- Steers the two rear wheels of a trailer together. 150 needed a year.
- Datum: the lever's upright pivot; the tail points to the load bay.
- A swivel head above holds it by an M20 stud and an 8 mm drive pin, 27 mm from the pivot on the side away from the bay.
- The cross link that drives it has its ball joint on the centre line, 90 mm toward the bay, fixed from below.
- Wheel forks pivot 300 mm to each side. Their arms also point to the bay, with ball joints 112 mm from the fork pivots. A tie rod runs to each, fixed from above.
- At 28° of lever, the inner wheel should turn about 33° and the outer 24°.
- Ball-joint studs are M12.
- With a jammed wheel, the cross link pushes with 2.2 kN.
- The bay starts 167 mm from the pivot; nothing may enter it at ±28°.

Where the tie rods attach decides the wheel angles. With their balls 112 mm toward the bay and 48 mm to each side, 28° of lever gives 32° inside and 24° outside, close to the request.

Strength is no issue for a plate this wide, so the threads set the thickness: 12 mm gives each M12 stud a full diameter of engagement. I laser-cut it from S355, ream the drive-pin hole, tap the three stud holes and zinc plate it. Flat, it needs neither welding nor bending.

The outline widens from 50 mm at the head to 140 mm at the tail, just enough to surround the holes. The tail ends 130 mm from the pivot. At full lock its corner reaches less than 148 mm toward the bay, inside the 167 mm limit. Corners are rounded to 14 mm, and the stud hole is 20.5 mm.

The model, in OpenSCAD:

```openscad
// Rear lever.

$fn = 96;

LEVER_THICK = 12;  // a full diameter of thread for each ball stud
SWIVEL_PIN = 27;
STUD_HOLE = 20.5;
TAIL_LENGTH = 112;
TAIL_SPREAD = 48;  // the spread gives the inner wheel the greater lock
TAIL_LINK = 90;
LEVER_HUB = 45;
CORNER_R = 14;

tail = [[10, LEVER_HUB], [-TAIL_LENGTH - 18, TAIL_SPREAD + 22]];
head = [[LEVER_HUB, LEVER_HUB - 20]];

module outline() {
    side = concat(head, tail);
    offset(r = CORNER_R)
        offset(delta = -CORNER_R)
            polygon(concat(side, [for (i = [len(side) - 1 : -1 : 0]) [side[i].x, -side[i].y]]));
}

module hole(place, diameter) {
    translate(place)
        circle(d = diameter);
}

module lever() {
    translate([0, 0, -LEVER_THICK])
        linear_extrude(height = LEVER_THICK)
            difference() {
                outline();
                hole([0, 0], STUD_HOLE);
                hole([SWIVEL_PIN, 0], 8);
                hole([-TAIL_LINK, 0], 12);
                for (side = [1, -1])
                    hole([-TAIL_LENGTH, side * TAIL_SPREAD], 12);
            }
}

lever();
```
